We need 10,000 springs a year to clamp a divider's two legs onto their pivot roller and swing them open. The spring presses inward in two half-round sockets, 2 mm wide, in the outer edges of the 3 mm thick legs. From the roller's axis, the sockets lie 10.5 mm to each side and 2.2 mm up when shut, and 7.9 mm to each side and 7.3 mm up when open. The force should stay between 60 and 210 N. The legs' tops reach 13 mm sideways and 21 mm up, and the roller is 14.5 mm across; the spring must clear both. A handle stands on top, with a tenon 4.5 mm across and 3.5 mm over its flats. It must stay in the legs' plane within 1.5°, and its top, 27.5 mm up, may be knocked sideways with 50 N. Life is 10,000 full strokes.

The spring has to arch over the legs' tops and give 5.2 mm between shut and open, so I form a C from 1.4 mm spring steel. The crown has a 22 mm radius and the flanks 14 mm. Formed tighter than it sits, it should give about 68 N open and 187 N shut.

Bending is greatest at the crown, where the eye for the tenon also takes 3.5 mm out. The strip is 17 mm wide there, for 187 x 26 / 4.4 = 1,100 MPa, and narrows to 9 mm down the flanks, where the lever is shorter.

Each end is a fork with a 3.04 mm slot and prongs 2.5 mm long. The slot's 0.04 mm of play holds the handle to about 1°. Slots and eye are punched flat before forming, and the slots are ground after hardening. The eye's corners are rounded to 1 mm, but its life and the knock still have to be tested.

The part in CadQuery (millimetres):

```python
"""Bow spring. As it sits, with its origin on top of the crown. Open, it is spread 2.7 and presses with 68 N; shut, 7.9 and 187 N (1130 MPa)."""

from math import asin, cos, degrees, radians, sin, sqrt
import cadquery as cq

LEG_T = 3
LEG_SPREAD = 8.2  # each leg from the upright, as it is set
NOTCH_X, NOTCH_Y, NOTCH_R = 10.5, 2.3, 1  # a half-round socket, whose roof hooks over the bow's fork at every opening
BOW_T = 1.4
CROWN_WIDTH, BOW_WIDTH = 17, 9  # widest where it bends most and the eye weakens it
NARROWS_FROM, NARROWS_TO = 2, 19  # along the strip from the eye
CROWN_R, CROWN_ANGLE = 22, 20
FLANK_R = 14
PRONG_LENGTH = 2.5
FORK_WIDTH = LEG_T + 0.04  # ground to the leg, which keeps the handle in the legs' plane
FORK_R, PRONG_R = 0.2, 1
EYE_LENGTH, EYE_WIDTH, EYE_R = 4.5, 3.5, 1  # takes the flats of the handle's tenon


def on_leg(x, y, spread=LEG_SPREAD):
    """Where a point of the right leg lies, from the pivot."""
    a = radians(spread)
    return cq.Vector(x * cos(a) - y * sin(a), 0, x * sin(a) + y * cos(a))


NOTCH = on_leg(NOTCH_X, NOTCH_Y)
CROWN_Z = -BOW_T / 2 - CROWN_R
FLANK_X = (CROWN_R - FLANK_R) * sin(radians(CROWN_ANGLE))
FLANK_Z = CROWN_Z + (CROWN_R - FLANK_R) * cos(radians(CROWN_ANGLE))
NOTCH_ANGLE = 180 - degrees(asin((NOTCH.x - FLANK_X) / FLANK_R))
FORK_ANGLE = NOTCH_ANGLE + degrees(sqrt(NOTCH_R**2 - (BOW_T / 2) ** 2) / FLANK_R)


def on_bow(angle, out=0.0):
    """The point (x, z) where the strip has turned by angle, out from its middle."""
    a = radians(angle)
    if angle <= CROWN_ANGLE:
        return (CROWN_R + out) * sin(a), CROWN_Z + (CROWN_R + out) * cos(a)
    return FLANK_X + (FLANK_R + out) * sin(a), FLANK_Z + (FLANK_R + out) * cos(a)


def on_tip(out=0.0):
    """The point (x, z) at the end of the prongs, out from the strip's middle."""
    x, z = on_bow(FORK_ANGLE, out)
    a = radians(FORK_ANGLE)
    return x + PRONG_LENGTH * cos(a), z - PRONG_LENGTH * sin(a)


def rounded(length, width, r):
    return cq.Sketch().rect(length, width).vertices().fillet(r)


T = BOW_T / 2
MID_CROWN, MID_FLANK = CROWN_ANGLE / 2, (CROWN_ANGLE + FORK_ANGLE) / 2
Y_DIR = cq.Vector(0, 1, 0)

# the right half of the strip
bow = (
    cq.Workplane("XZ")
    .moveTo(0, 0)
    .threePointArc(on_bow(MID_CROWN, T), on_bow(CROWN_ANGLE, T))
    .threePointArc(on_bow(MID_FLANK, T), on_bow(FORK_ANGLE, T))
    .lineTo(*on_tip(T))
    .lineTo(*on_tip(-T))
    .lineTo(*on_bow(FORK_ANGLE, -T))
    .threePointArc(on_bow(MID_FLANK, -T), on_bow(CROWN_ANGLE, -T))
    .threePointArc(on_bow(MID_CROWN, -T), (0, -BOW_T))
    .close()
    .extrude(CROWN_WIDTH / 2, both=True)
)

# its narrowing sides
wide_x, wide_z = on_bow(degrees(NARROWS_FROM / CROWN_R))
narrow_x, narrow_z = on_bow(
    CROWN_ANGLE + degrees((NARROWS_TO - CROWN_R * radians(CROWN_ANGLE)) / FLANK_R)
)
wide = cq.Vector(wide_x, 0, wide_z)
chord = cq.Vector(narrow_x, 0, narrow_z) - wide
side = (
    cq.Workplane(cq.Plane(origin=wide, xDir=chord, normal=chord.cross(Y_DIR)))
    .polyline([
        (0, CROWN_WIDTH / 2),
        (chord.Length, BOW_WIDTH / 2),
        (2 * CROWN_R, BOW_WIDTH / 2),
        (2 * CROWN_R, CROWN_WIDTH / 2),
    ])
    .close()
    .extrude(2 * CROWN_R, both=True)
)
bow = bow.cut(side).cut(side.mirror("XZ"))

# the fork and its prongs
tip_x, tip_z = on_tip()
tip = cq.Vector(tip_x, 0, tip_z)
prong_dir = cq.Vector(cos(radians(FORK_ANGLE)), 0, -sin(radians(FORK_ANGLE)))
bow = (
    bow.faces(cq.selectors.NearestToPointSelector(tip.toTuple()))
    .edges("not |Y")
    .fillet(PRONG_R)
)
fork = (
    cq.Workplane(cq.Plane(origin=tip, xDir=prong_dir, normal=prong_dir.cross(Y_DIR)))
    .placeSketch(rounded(2 * PRONG_LENGTH, FORK_WIDTH, FORK_R))
    .extrude(BOW_T, both=True)
)
bow = bow.cut(fork).mirror("YZ", union=True)

# the eye
eye = (
    cq.Workplane("XY")
    .placeSketch(rounded(EYE_LENGTH, EYE_WIDTH, EYE_R))
    .extrude(-2 * BOW_T)
)

result = bow.cut(eye)
```
